A 10 mm air duct runs all the way round between the load and supply windings of our transformer coils. Straight sticks hold it open on the flats. You are designing the piece for its corners.

From the coil's axis, with x to the side and y to the front, both faces of the corner are arcs about (41, 70): radius 25 on the insulating barrier inside, and radius 35 under the supply winding outside. The nearest straight sticks end at x = 42 on the front and at y = 70 on the side. The other corners are mirror images.

The supply winding is covered aluminium strip, 9 x 4 mm, wound taut. It presses on the piece permanently and must not be cut by it. Leave as much of the corner open to rising air as you can. The coil is 234 mm high, with hot spots up to 220 °C.

Plan for 16,000 a year: eight in each transformer.

Pulled straight between the nearest flat sticks, a turn would pass 35 x cos 45° = 24.7 mm from the arc's centre. The barrier lies at 25 mm, so the duct would close. One stick in the middle of the corner, at 45°, prevents that.

It is 10 mm thick, with a hollow inner face of radius 25 and a rounded outer face of radius 35, so it sits on the barrier and gives the strip its true curve. With a width of 14 mm, the strip spans only a short chord on each side, and more than 8 mm of duct depth remains there. At mid-depth the corner is 47 mm long, so about 70 % of it stays open to air.

I have it pultruded in high-temperature glass polyester of thermal class 220 and sawn to 234 mm. The long edges are rounded to 1 mm for the sake of the strip's covering. The section is symmetrical, so it fits any corner.

The model, in build123d:

```python
"""Main corner stick."""

from build123d import *

LAYER_TURNS = 21
TURN_PITCH = 10
MARGIN = 12
WINDING_H = LAYER_TURNS * TURN_PITCH
COIL_H = WINDING_H + 2 * MARGIN
BORE = (43, 62, 2)  # half width, half depth and corner radius of the tube's bore
TUBE_WALL, LAYERS, DUCT, BARRIER = 2, 10, 10, 1  # LAYERS: the build on either side of a winding's end duct
STICK_R = 1
MAIN_CORNER = (14, 45)


def grown(outline, build, end_duct=0):
    """A coil outline after a further build all round and a duct at front and back."""
    half_w, half_d, radius = outline
    return half_w + build, half_d + build + end_duct, radius + build


SECONDARY_IN = grown(BORE, TUBE_WALL)
OUTER_SECONDARY_IN = grown(SECONDARY_IN, LAYERS, DUCT)
SECONDARY_OUT = grown(OUTER_SECONDARY_IN, LAYERS)
PRIMARY_IN = grown(SECONDARY_OUT, BARRIER + DUCT)


def band(inner, outer):
    """The room between two coil outlines."""
    with BuildSketch() as room:
        for (half_w, half_d, radius), mode in ((outer, Mode.ADD), (inner, Mode.SUBTRACT)):
            RectangleRounded(2 * half_w, 2 * half_d, radius, mode=mode)
    return room.sketch


def corner_stick(inner, outer, width, angle):
    """It fills a duct's corner between two outlines, so that the taut turns over it keep their radius. The origin is the coil's axis."""
    half_w, half_d, radius = inner
    across = Pos(half_w - radius, half_d - radius) * Rot(Z=-angle)
    with BuildPart() as stick:
        with BuildSketch() as section:
            add(band(inner, outer))
            with Locations(across):
                Rectangle(width, radius + 2 * DUCT, align=(Align.CENTER, Align.MIN), mode=Mode.INTERSECT)
            fillet(section.edges().filter_by(across.y_axis).vertices(), STICK_R)
        extrude(amount=COIL_H)
    return stick.part


result = corner_stick(grown(SECONDARY_OUT, BARRIER), PRIMARY_IN, *MAIN_CORNER)
```
